- Ring round the propeller of an underwater vehicle's main thruster. It should raise thrust and survive scraping along steel.
- Datum: the plane of the four carrier screws; plus is towards the outlet.
- Carrier: four arms ending on Ø113.9 mm, 90° apart, each with a radial M3 thread in its end at 0.
- Propeller: Ø111 mm, from 11 to 39 mm.
- Outlet grille: Ø113.8 mm, with eight M3 inserts at 47 mm. Four are in line with the arms and radial. Four lie between them, start at 46 mm and lean 8.7° towards the outlet.
- Guard tubes run outside a radius of 70 mm, then close in and cross behind the outlet, 77 mm from the datum.
- Thrust up to 150 N in all, partly on this ring.
- Sea water, 0 to 25 °C. It should add no weight in water.
- 200 a year.

A plain body of revolution, 200 times a year, is turned from thick HDPE. This plastic is lighter than sea water, takes up none of it and shrugs off scrapes.

The bore is 114 mm, so the blades have a 1.5 mm gap. Over 25 K the bore's radius changes by about 57 × 25 × 0.00015 = 0.2 mm, which the gap can spare.

The ring is 79 mm long. Its mouth flares to 123 mm, so water enters without breaking away. Outside it is 133 mm across at the arms, which leaves 9.5 mm of wall for the screws, and then curves in to 119 mm at the outlet, a 2 mm edge.

The four screws into the arms and the four in line with them are countersunk below the skin. The other four lean with the taper, so their cap heads sit square on it.

CAD program (CadQuery, mm):

```python
"""Nozzle. The brief's datum, the plane of the carrier's screws, lies at z = 170, and z rises towards the outlet. The spider is the carrier."""

import math
import cadquery as cq

CLEAR = {2.5: 2.8, 3: 3.4, 4: 4.5, 5: 5.5, 6: 6.6}
SINK_M3 = 6.8


def polar(r, angle, z=0):
    return cq.Vector(r * math.cos(math.radians(angle)), r * math.sin(math.radians(angle)), z)


def round_about(count, first=0):
    return [first + 360 * k / count for k in range(count)]


NOZZLE_Z, NOZZLE_D, NOZZLE_BORE, NOZZLE_EXIT = (156, 235), 133, 114, 119
NOZZLE_SCREWS = {  # z, angles, radius of the head, lean of the axis, screw; the countersunk heads lie under the skin, the cap heads stand on the taper
    "spider": (170, round_about(4), 65.9, 0, ("ISO10642", 3, 16)),
    "grille": (217, round_about(4), 61.7, 0, ("ISO10642", 3, 10)),
    "proud": (217, round_about(4, 45), 62.75, 8.7, ("ISO4762", 3, 12))}


def nozzle_seats(*rows):
    """Where the heads of these rows of screws bear; z points outward."""
    return [
        cq.Plane(polar(r, a, z), polar(1, a + 90), polar(1, a, math.tan(math.radians(lean))))
        for z, angles, r, lean, _ in map(NOZZLE_SCREWS.get, rows)
        for a in angles
    ]


(z0, z1), r, b = NOZZLE_Z, NOZZLE_D / 2, NOZZLE_BORE / 2

nozzle = (
    cq.Workplane("XZ")
    .moveTo(r - 4, z0)
    .radiusArc((r, z0 + 4), -4)
    .lineTo(r, z0 + 16)
    .radiusArc((NOZZLE_EXIT / 2, z1), -330)
    .lineTo(b + 0.5, z1)
    .lineTo(b, z1 - 0.5)
    .lineTo(b, z0 + 8)
    .radiusArc((b + 4.5, z0), -10)
    .close()
    .revolve(360, (0, 0), (0, 1))
    .rotate((0, 0, 0), (0, 0, 1), 20)
)

for seat in nozzle_seats("spider", "grille"):
    nozzle = (
        nozzle.copyWorkplane(cq.Workplane(seat).workplane(offset=3))
        .pushPoints([(0, 0)])
        .cskHole(CLEAR[3], SINK_M3 + 6, 90, depth=13)
    )

for seat in nozzle_seats("proud"):
    nozzle = (
        nozzle.copyWorkplane(cq.Workplane(seat).workplane(offset=1))
        .pushPoints([(0, 0)])
        .hole(CLEAR[3], depth=8)
    )

result = nozzle
```
